- A short stub that carries an emergency vent on top of a steel fuel tank. In a fire, vapour leaves through it.
- Below: a flat 4 mm steel deck with a hole of 77.9 mm. The stub stands square on the deck, concentric with the hole, and must be leak-tight for good.
- Above: a bought vent of 2.5 kg with a 3 in NPT female thread. Its body is 104 mm across and comes 16 mm down over the stub.
- Leave at least 45 mm free between that body and the deck, so that a wrench can hold the stub while the vent is tightened.
- The bore may not narrow the deck's hole.
- Surroundings: diesel vapour, damp outdoor air, leak test at 0.2 bar.
- Yearly need: 1,000.

Standard 3 in steel pipe already has the right outside for the thread, 88.9 mm, so the neck is a sawn length of it with a thread cut at one end. S235 welds readily to the steel deck.

The wall is 5.5 mm, which makes the bore 77.9 mm, flush with the deck's hole. The thread decides this wall: its root leaves a little over 2 mm of metal, while a 3 mm pipe would be cut through.

The neck is 70 mm high. The vent covers the top 16 mm, which leaves 54 mm of pipe for the wrench. A 2 mm chamfer at the top starts the thread. The lower end is cut square for a weld all round. Powder paint keeps rust off the outside, and the thread is masked so that it still seals.

The model, in build123d:

```python
"""Relief neck."""

from build123d import *

NPT_3 = (88.9, 3.18)
RELIEF_H = 70
RELIEF_BORE = 77.9
Z = Vector(0, 0, 1)


def turned(profile, on=Plane.XY, mode=Mode.ADD):
    """Revolves a closed profile of (diameter, height) about a plane's normal; a third number rounds that corner."""
    corners = [on.from_local_coords((d / 2, 0, z)) for d, z, *_ in profile]
    section = Face(Wire.make_polygon(corners))
    for corner, (_, _, *radius) in zip(corners, profile):
        if radius:
            section = section.fillet_2d(*radius, section.vertices().sort_by_distance(corner)[:1])
    revolve(section, Axis(on.origin, on.z_dir), mode=mode)


def ring(outer, inner, z0, z1, on=Plane.XY, mode=Mode.ADD):
    turned([(inner, z0), (outer, z0), (outer, z1), (inner, z1)], on, mode)


def rims(part, *circles):
    """The round edges at these (diameter, height)."""
    return [edge for edge in part.edges().filter_by(GeomType.CIRCLE) for d, z in circles
            if abs(edge.radius - d / 2) < 0.005 and (edge.arc_center - Z * z).length < 0.005]


thread = NPT_3
bore = RELIEF_BORE
height = RELIEF_H

with BuildPart() as p:
    ring(thread[0], bore, 0, height)
    chamfer(rims(p, (thread[0], height)), 2)

result = p.part
```
